While the fixed end of our soft rolled actuator is bonded up, its parts must stay centred and unable to turn. Two of these pins per actuator do that, 80 a year.

Measure from the rear face of the frame's back plate, along the actuator's axis. The plate fills 0 to 0.16 mm, an insulating block 0.16 to 0.48, the end disc 0.48 to 0.64 and a film of adhesive 0.64 to 0.69. Then comes the roll, with a 1.0 mm bore. Plate and disc each have two upright slots, centred 0.187 mm either side of the axis, 0.16 mm wide and 0.8 mm long between their round ends. The block is open there.

Everything should line up within 0.15 mm. Behind the plate there is 0.23 mm of room. The disc's contact is the actuator's return and must stay insulated from the frame, so no metal.

I make it a flat blade with a head, laser-cut from 0.12 mm phenolic laminate, which insulates. In the 0.16 mm slots that leaves 0.02 mm of glue on each face.

The blade is 0.8 mm wide and 0.99 mm long, so it passes through the whole stack and enters the bore by 0.3 mm. With two blades side by side, the outer corners lie 0.47 mm from the axis, 0.03 mm inside the bore: the pair centres the roll without stretching it. Two blades apart also stop the disc from turning, which one round pin would not.

The head is 1.2 mm wide, so its shoulders stop against the plate. It is 0.2 mm long and fits the room behind. Chamfers of 0.06 mm on the leading corners help it into the soft bore.

The model, in build123d:

```python
"""Key. Its origin is at the shoulders, which stop on the back plate's rear face.

The blade runs toward -x, so a depth in the stack is -x here. BACK_PLATE_X, INNER_CAP_X and ROLL_X
are places in the frame, counted from its front; only their differences matter here.
"""

from build123d import *

PLATE = 0.16
GLASS = 0.12
LEAD_IN = 0.06  # chamfer on the end of a tab
BACK_PLATE_X = -7.56  # the face that carries the actuator
CONTACT_FLOOR = 0.05
INSULATOR_T = 2 * PLATE
INNER_CAP_X = BACK_PLATE_X + INSULATOR_T
ROLL_X = INNER_CAP_X + PLATE + CONTACT_FLOOR
KEY_W, KEY_HEAD_L, PILOT_L = 0.8, 0.2, 0.3
MAIN_CONNECTOR_W = 1.2
RIGHT = (Align.MIN, Align.CENTER)
LEFT = (Align.MAX, Align.CENTER)
length = KEY_HEAD_L
width = MAIN_CONNECTOR_W
tenon_l = ROLL_X + PILOT_L - BACK_PLATE_X + PLATE
tenon_w = KEY_W

with BuildPart() as part:
    with BuildSketch() as sketch:
        Rectangle(length, width, align=RIGHT)
        Rectangle(tenon_l, tenon_w, align=LEFT)
        chamfer(sketch.vertices().group_by(Axis.X)[0], LEAD_IN)
    extrude(amount=GLASS)

result = part.part
```
